Pressing this key turns a toy remote on: it passes a finger's push through the case to a switch on the board. On the key's axis, with heights from the case seam, the case wall lies between z 12.4 and 14 and has a 15.4 mm hole, ringed by trim of 15.8 mm bore up to z 15. The switch's button is 3.5 mm across, its top is at z 7.6, and it closes after 0.25 mm at 1.6 N. The key must not fall out when the remote is turned over, nor hold the switch down when parts are at the edge of their tolerances. It goes in from inside before the case is closed. Production is 100,000 a year.

The travel is only 0.25 mm, so heights matter more than strength. A single moulded ABS piece keeps the finger face and the foot in one tolerance.

The face is 15 mm across, 0.2 mm clear of the hole all round, and stands at z 15.6, 0.6 mm above the trim. From its middle a slim stem, a little over 2 mm thick, runs down to the button at z 7.6.

A flange 17.6 mm across lies inside the case and can't pass the hole. Its top is 0.45 mm below the wall. That gap takes up the tolerances of wall, board and switch, so the wall doesn't press the key onto its button.

Between stem and rim the key is hollow, with walls of about 1.2 mm, which keeps sink marks off that part of the face. Over the stem, which is 2.4 mm thick at its root and so twice as thick as the face, a slight sink mark is likely. The face is dished by 0.2 mm toward its middle, which helps to hide it.

The part in FreeCAD (millimetres):

```python
"""Power key."""

import FreeCAD as App
import Part
from FreeCAD import Vector


REMOTE_DECK = 14
REMOTE_WALL = 1.6
POWER_KEY_D = 15
REMOTE_BOARD = (50, 108, 1.6)
REMOTE_BOARD_Z = -1
REMOTE_BOARD_TOP = REMOTE_BOARD_Z + REMOTE_BOARD[2]
TACT_H = 7
KEY_PLAY_UP = 0.45


def turned(profile):
    """A solid of revolution about z from its (radius, z) corners."""
    points = [Vector(r, 0, z) for r, z in profile]
    face = Part.Face(Part.makePolygon(points + points[:1]))
    return face.revolve(Vector(0, 0, 0), Vector(0, 0, 1), 360)


radius, top, flange, foot = POWER_KEY_D / 2, REMOTE_DECK + 1.6, REMOTE_DECK - REMOTE_WALL - KEY_PLAY_UP, REMOTE_BOARD_TOP + TACT_H
key = turned([(0, foot), (1.1, foot), (1.2, top - 1.4), (radius - 1.25, top - 1.3), (radius - 1.15, flange - 1.1),
              (radius + 1.3, flange - 1.1), (radius + 1.3, flange), (radius, flange),
              (radius - 0.05, top - 0.5), (radius - 0.6, top), (radius - 2, top), (0, top - 0.2)])

result = key
Part.show(result)
```
